A robot's wrist joint must be coupled to the next link from outside, through a gap 4 mm high, without opening the motor. Design the driven piece. Datum: the reducer's output face.

- Reducer: centring bore Ø38 × 4.5 mm deep, eight M3 threads on Ø44, grease inside.
- A hollow shaft end of Ø16 turns at up to 3,030 rpm in the middle and needs a 16 × 22 × 4 lip seal.
- Link port: recess Ø86 × 5 mm, its floor 9 mm from the datum. Ten M3 hexagon screws stand in it on Ø76, every 36° from 18°, with Ø7 washers.
- A radial M2.5 screw at 115° fixes the angle.
- A cable hub with a disc of Ø36 × 2.8 mm and a boss of Ø17.96 sits on the port side, held by three M3 screws on Ø28.
- Torque up to 34 N m.
- 3,000 a year, three per arm.

The link's screws are already in place, so the flange has to pass over them. Ten keyholes do this. Each has a Ø7.5 opening for the washer and a 3.4 mm slot that runs 12° round to the seat. After the twist, a spanner reaches the heads through the gap. The hub behind the 5 mm rim is only Ø66, which leaves the heads free. Ten M3 screws at 2.2 kN hold 10 × 2,200 × 0.15 × 0.038 = 125 N m.

The flange is turned from 6061-T6 bar, milled and anodised black. Its Ø85.9 rim centres in the port and its Ø37.96 pilot in the reducer. Eight sunk M3 screws on Ø44 hold about 58 N m.

Grease has two ways out. A groove for a 1.5 mm O-ring on the pilot shuts off the screw holes, and an Ø22 bore takes the lip seal. The three threads for the cable hub lie inside the pilot, so they are blind. A recess of Ø36.4 × 3 mm sinks the hub's disc below the coupling face.

The model, in CadQuery:

```python
"""Small output flange."""

from math import cos, radians, sin, tan
import cadquery as cq

port_r, gap = 45.5, 7
bolt, bolt_r, washer_d, flange_rim, hub_r = 3, 38, 7, 5, 33
# strain wave gear with its crossed roller bearing
pilot_r = 19
gear_screw, out_screws, out_screw_r = 3, 8, 22
# rotor shaft, bearings and seals
nose_r, nose_seal_r = 8, 11
# rear end
disc_r, disc_screw_r = 18, 14
RECESS = 5  # of a port, which centres the flange
BOLTS = 10
TWIST = 12  # degrees from the round end of a keyhole to its seat
KEY_ANGLE = 115  # of the radial locating screw
SLIP = 0.02  # off the radius of a pilot
PORT_SLIP = 0.05  # off the radius of a flange in its port, and of the coupling ring in the tool body
OUTPUT_Z = -3  # output face of the reducer
PILOT_Z = 1  # end of the output flange's pilot
NOSE_Z = -1.5  # back of the lip seal in that flange
GLAND_DEPTH = 1.15
GLAND_W = 2
PILOT_GLAND_Z = OUTPUT_Z + 1.2
SEAL_W = 4
DISC_T, DISC_SCREWED = 3, 5.2
DISC_ANGLES = (0, 120, 240)
flange_r = port_r - 2.5
face_z = -gap - RECESS
keyhole = washer_d + 0.5
PITCH = {2.5: 0.45, 3: 0.5, 4: 0.7, 5: 0.8, 6: 1, 8: 1.25}
CLEAR = {3: 3.4, 4: 4.5, 5: 5.5, 6: 6.6}


def polar(r, angle):
    return r * cos(radians(angle)), r * sin(radians(angle))


def spaced(count, first=0.5):
    return [(k + first) * 360 / count for k in range(count)]


def broken(points):
    """Corners (r, z) of a turned outline; a third number chamfers that corner."""
    out = []
    for before, p, after in zip([points[-1], *points], points, [*points[1:], points[0]]):
        here = cq.Vector(*p[:2])
        out += [(here + (cq.Vector(*q[:2]) - here).normalized() * p[2]).toTuple()[:2] for q in (before, after)] if len(p) > 2 else [p]
    return out


def turned(points):
    return cq.Workplane("XZ").polyline(broken(points)).close().revolve(360, (0, 0, 0), (0, 1, 0))


def drill_depth(d, screwed):
    """Full-diameter depth of a tapped hole whose screw goes in so far."""
    return screwed + 3.2 * PITCH[d]


def tapped(d, screwed):
    """A blind tapped hole, from z = 0 downward."""
    core, thread, deep = (d - PITCH[d]) / 2, screwed + 1.6 * PITCH[d], drill_depth(d, screwed)
    return turned([(0, 0), (d / 2, 0), (d / 2, -thread), (core, -thread), (core, -deep), (0, -deep - core * tan(radians(20)))])


def flange_outline():
    back, seal, pilot = face_z + flange_rim, NOSE_Z - SEAL_W, pilot_r - SLIP
    root, low, high = pilot_r - GLAND_DEPTH, PILOT_GLAND_Z, PILOT_GLAND_Z + GLAND_W
    return [(disc_r + 0.2, face_z, 0.3), (flange_r - PORT_SLIP, face_z, 0.5), (flange_r - PORT_SLIP, back, 0.3), (hub_r, back), (hub_r, OUTPUT_Z, 0.3),
            (pilot, OUTPUT_Z), (pilot, low), (root, low), (root, high), (pilot, high), (pilot, PILOT_Z, 0.3),
            (nose_seal_r + 1.4, PILOT_Z), (nose_seal_r, NOSE_Z), (nose_seal_r, seal), (nose_r + 1, seal),
            (nose_r + 1, face_z + DISC_T, 0.3), (disc_r + 0.2, face_z + DISC_T)]


def keyhole_cutter():
    """A keyhole through the rim, with its seat at angle 0."""
    c = CLEAR[bolt] / 2
    inner, outer = bolt_r - c, bolt_r + c
    slot = (
        cq.Workplane("XY", origin=(0, 0, face_z))
        .moveTo(inner, 0)
        .threePointArc((bolt_r, -c), (outer, 0))
        .threePointArc(polar(outer, TWIST / 2), polar(outer, TWIST))
        .lineTo(*polar(inner, TWIST))
        .threePointArc(polar(inner, TWIST / 2), (inner, 0))
        .close()
        .extrude(flange_rim)
    )
    entry = (
        cq.Workplane("XY", origin=(0, 0, face_z))
        .pushPoints([polar(bolt_r, TWIST)])
        .circle(keyhole / 2)
        .extrude(flange_rim)
    )
    return slot.union(entry)


flange = (
    turned(flange_outline())
    .faces("<Z").workplane(origin=(0, 0, face_z))
    .polarArray(out_screw_r, 180 / out_screws, 360, out_screws)
    .cboreHole(CLEAR[gear_screw], 1.5 * gear_screw + 1.5, gear_screw + 0.5)
)

cutter = keyhole_cutter()
for angle in spaced(BOLTS):
    flange = flange.cut(cutter.rotate((0, 0, 0), (0, 0, 1), angle))

disc_hole = tapped(3, DISC_SCREWED).rotate((0, 0, 0), (1, 0, 0), 180)
for angle in DISC_ANGLES:
    flange = flange.cut(disc_hole.translate((*polar(disc_screw_r, angle), face_z + DISC_T)))

# radial locating screw
flange = flange.cut(
    tapped(2.5, 5)
    .rotate((0, 0, 0), (0, 1, 0), 90)
    .translate((flange_r - PORT_SLIP, 0, face_z + RECESS / 2))
    .rotate((0, 0, 0), (0, 0, 1), KEY_ANGLE)
)

result = flange
```
